This part picks up chips from 0603 (1.6 x 0.8 mm) to 1206 by vacuum, 0.8 bar below the air. It sits in a rotating holder, 10 mm across, with a 4.00 mm bore that is 13 mm deep. Measure from the holder's lower face.

- At rest the tip is 15 mm below that face. It must give way upward by 2 mm when it meets a chip.
- A spring, 3.6 mm outside, sits at the top of the bore. It is 5 mm long at rest, ends 8 mm above the face, and pushes down with 1.2 to 2.1 N.
- A fixed 2 mm pin crosses the bore 5 mm above the face, with its axis 2.2 mm off centre. Use it to turn the part and to keep it in.

Air is drawn up through the spring. One per cell, 60 a year.

An 0603 chip is 0.8 wide, so the suction bore is 0.6 and the chip covers it. At 0.8 bar that holds 0.023 N, about 2 g, many times a chip's weight. The tip is 1.3 outside, which leaves a wall of 0.35. It is only 2.5 long before the body steps up to 3 and then 6. Above the first 4 mm the bore opens to 1.6, so the fine drilling stays short.

The shank is 3.96 in the 4.00 bore and 10 long, which puts its top under the spring. A flat 1.15 off the axis passes the pin with 0.05 to spare and makes the nozzle turn with the holder. The flat is 4 long: the pin's 2 plus 2 of travel. Its upper end hangs on the pin. A collar, 14 across, meets the holder after the same 2. The thinnest wall, behind the flat, is 0.35.

It is turned from 303, which cuts cleanly and doesn't rust, with the flat milled afterwards.

CAD program (build123d, mm):

```python
"""Nozzle. The collar's top is z = 0. The shank slides in the holder; a pin across its flat keeps it in and turns it."""

from build123d import *

HOLDER_BORE = 4
NOZZLE_L, NOZZLE_SHANK, NOZZLE_GIVE, NOZZLE_TIP = 13, 10, 2, (1.3, 0.6)  # a tip for 0603 to 1206 chips, outside and bore
NOZZLE_PIN, NOZZLE_PIN_D = (2.2, 7), 2  # off the axis, and above the nozzle's collar
CUT = Mode.SUBTRACT


def outline(plane, corners):
    """A closed sketch through corners (u, v), or (u, v, radius) where they are rounded."""
    with BuildSketch() as sketch:
        Polygon(*[c[:2] for c in corners], align=None)
        for u, v, radius in (c for c in corners if len(c) > 2):
            fillet(sketch.vertices().sort_by_distance((u, v, 0))[0], radius)
    return plane * sketch.sketch


def half_section(steps, bore=(), edge=0.3):
    """Half of a turned piece along z: steps and bore as (diameter, from, to), rising, with the edges of both ends broken."""
    def flank(rows, way):
        points = [(d / 2, z) for d, *span in rows for z in span]
        (r0, z0), (r1, z1) = points[0], points[-1]
        start = [(r0 - way * edge, z0), (r0, z0 + edge)] if r0 and edge else [(r0, z0)]
        end = [(r1, z1 - edge), (r1 - way * edge, z1)] if r1 and edge else [(r1, z1)]
        return start + points[1:-1] + end
    low, high = steps[0][1], steps[-1][2]
    rows = [(bore, low, high)] if isinstance(bore, (int, float)) else bore or [(0, low, high)]
    return outline(Plane.XZ, flank(steps, 1) + flank(rows, -1)[::-1])


def block(xs, ys, zs, mode=Mode.ADD):
    with Locations((sum(xs) / 2, sum(ys) / 2, sum(zs) / 2)):
        Box(*(abs(b - a) for a, b in (xs, ys, zs)), mode=mode)


def both(size, middle=0):
    return middle - size / 2, middle + size / 2


with BuildPart() as nozzle:
    steps = [(NOZZLE_TIP[0], -NOZZLE_L, -10.5), (3, -10.5, -5), (6, -5, -2), (14, -2, 0)]
    revolve(half_section(steps, [(NOZZLE_TIP[1], -NOZZLE_L, -9), (1.6, -9, 0)], 0), Axis.Z)
    revolve(half_section([(HOLDER_BORE - 0.04, -1, NOZZLE_SHANK)], 1.6, 0.2), Axis.Z)
    (x, z), r = NOZZLE_PIN, NOZZLE_PIN_D / 2
    block((x - r - 0.05, x), both(HOLDER_BORE), (z - r - NOZZLE_GIVE, z + r), CUT)

result = nozzle.part
```
